All supplies of a robot arm enter through one panel on the back of its base, 1,000 a year, in dust and with people tugging at the plugs. Seen from inside, with x from the middle and y up from the floor, the base's end face is about 200 mm wide and 164 high, open over x ±83 and y 16 to 148, with M6 threads at x ±91, y 20, 82 and 144. Outside sit a power socket (body 112 x 35 at −15, 38; M4 screws ±65, ±16 from there), an M20 x 1.5 signal socket (71, 36), an M12 x 1.5 air coupling (71, 64) and a button box (−15, 91; M4 screws ±53 sideways, 12 mm lead outlet 21 below); inside sit a circuit board on 4.2 mm press-in spacers (−24 ±50, 110 ±28), a battery (M3 at 58, 80 and 58, 140) and an M4 earth screw (44, 67).

The panel has to carry many small threads and take the pull of plugs, so its thickness comes from the threads. At 4.76 mm the M20 and M12 fittings get about three turns of their 1.5 mm pitch, and the M4 screws, which reach about 4 mm into it, nearly six. A 3 mm sheet would leave the fittings two turns.

It is S235, laser-cut, then drilled and tapped in a jig, and painted. The threads and the spacers' holes are plugged for painting, and the inner face is left bare round the earth screw, so that its terminal bears on metal. The outline is 200 x 156 mm with 8 mm corners, from y = 4 to 160, so it covers the opening and stays clear of the floor. Six 6.6 mm holes take the M6 screws.

The power socket's window has 0.4 mm to spare on each side and 2 mm corners. The button box's lead passes a 12.5 mm hole. Tapping the small threads straight into the plate saves loose nuts behind a crowded panel, and the 4.2 mm holes hold the board's spacers by their press fit.

CAD program (CadQuery, mm):

```python
"""Connector plate."""

import cadquery as cq

CLEAR = {3: 3.4, 4: 4.5, 5: 5.5, 6: 6.6, 8: 9, 10: 11}
THICK_PLATE = 4.76


def paired(points):
    return [(u, way * v) for u, v in points for way in ((1, -1) if v else (1,))]


def corners(u, v):
    return paired([(u, v), (-u, v)])


BOX_Y = 100
BOX_H = 164
PANEL_SCREWS = [(y, z) for y in (-91, 91) for z in (20, 82, 144)]

POWER_AT, SIGNAL_AT, RELEASE_AT, AIR_AT, BOARD_AT, BATTERY_AT = (-15, 38), (71, 36), (-15, 91), (71, 64), (-24, 110), (58, 110)
POWER_WINDOW, POWER_HOLES = (112, 35), corners(65, 16)  # for a heavy-duty socket of size 24B
RELEASE_HOLES, RELEASE_LEAD, BATTERY_HOLES, PANEL_EARTH_AT = [(-53, 0), (53, 0)], (0, -21), paired([(0, 30)]), (44, 67)
BOARD_HOLES = corners(50, 28)


def about(centre, points):
    return [(centre[0] + u, centre[1] + v) for u, v in points]


PANEL_THREADS = [
    (3, about(BATTERY_AT, BATTERY_HOLES)),
    (4, about(POWER_AT, POWER_HOLES) + about(RELEASE_AT, RELEASE_HOLES) + [PANEL_EARTH_AT]),
    (20, [SIGNAL_AT]),
    (12, [AIR_AT]),
]
PANEL_CLEAR = [
    (CLEAR[6], PANEL_SCREWS),
    (12.5, about(RELEASE_AT, [RELEASE_LEAD])),
    (4.2, about(BOARD_AT, BOARD_HOLES)),
]

w, h = (size + 0.8 for size in POWER_WINDOW)
window = (
    cq.Workplane("XY")
    .center(*POWER_AT)
    .rect(w, h)
    .extrude(THICK_PLATE)
    .edges("|Z")
    .fillet(2)
)

piece = (
    cq.Workplane("XY")
    .center(0, BOX_H / 2)
    .rect(2 * BOX_Y, BOX_H - 8)
    .extrude(THICK_PLATE)
    .edges("|Z")
    .fillet(8)
    .cut(window)
)

for d, points in PANEL_CLEAR + PANEL_THREADS:
    piece = piece.faces(">Z").workplane(origin=(0, 0, 0)).pushPoints(points).hole(d)

result = piece
```
